In a star-connected motor with twelve coils, this part ties one end of every coil together at the neutral point. The ends are 1.32 mm copper wires parallel to the axis at radius 66.8, one every 30°, starting at 25°. Each carries 9 A, and neighbours belong to different phases. Twelve live wires of the other coil ends pass at the same radius, 10° further round from each. A live terminal nut, 7.9 mm across, stands at radius 69 and 103.5°, and reaches 1 mm into the part's thickness from behind. The part is centred on a plastic rim 110.1 mm across and lies between two insulating trays. Allow for soldering and later resin impregnation, at 4,000 motors a year.

Twelve joints on one circle call for a ring with twelve forks, laser-cut from 1.21 mm copper.

Three neighbouring coils carry currents that cancel, so each stretch of ring sees only about 9/√3 = 5 A. The 6.75 mm wide band has 8.2 mm², far more than that needs.

The outside stops at 124 mm, which leaves 4 mm to the live wires that pass by and 3 mm to the terminal nut. Only the forks, 4.5 mm wide, reach out to the coil ends. They are open outward: a wire is pressed through a 1 mm mouth into a 1.4 mm seat, and stays there for soldering. The bore is 110.5 mm, a loose fit on the rim.

The part in CadQuery (millimetres):

```python
"""Star ring."""

import cadquery as cq

SLOTS = 12
FIRST_TOOTH = 90
LEAD_R = 66.8
LEAD_ANGLE = 5
RING_D, RING_IN_D, RING_T, FORK_W, FORK_SEAT, FORK_MOUTH, FORK_L = 124, 110.5, 1.21, 4.5, 1.4, 1, 2.5
TOOTH_ANGLES = [FIRST_TOOTH + k * 360 / SLOTS for k in range(SLOTS)]


def mirrored(half):
    """Corners from one side of the x axis to the other."""
    return half + [(x, -y) for x, y in half[::-1]]


forks = [a - LEAD_ANGLE for a in TOOTH_ANGLES]
root_r = (RING_D + RING_IN_D) / 4  # forks start mid-way through the ring's width

seat = cq.Workplane("XY", origin=(LEAD_R, 0, 0)).circle(FORK_SEAT / 2).extrude(RING_T)
mouth = (
    cq.Workplane("XY", origin=(LEAD_R, 0, 0))
    .polyline(mirrored([(0, -FORK_MOUTH / 2), (FORK_SEAT, -FORK_MOUTH / 2), (3 * FORK_L, -FORK_W / 2)]))
    .close()
    .extrude(RING_T)
)
fork = (
    cq.Workplane("XY", origin=(root_r, 0, 0))
    .box(LEAD_R + FORK_L - root_r, FORK_W, RING_T, centered=(False, True, False))
    .edges("|Z and >X")
    .fillet(0.6)
    .cut(seat)
    .cut(mouth)
)

result = cq.Workplane("XY").circle(RING_D / 2).circle(RING_IN_D / 2).extrude(RING_T)
for angle in forks:
    result = result.union(fork.rotate((0, 0, 0), (0, 0, 1), angle))
```
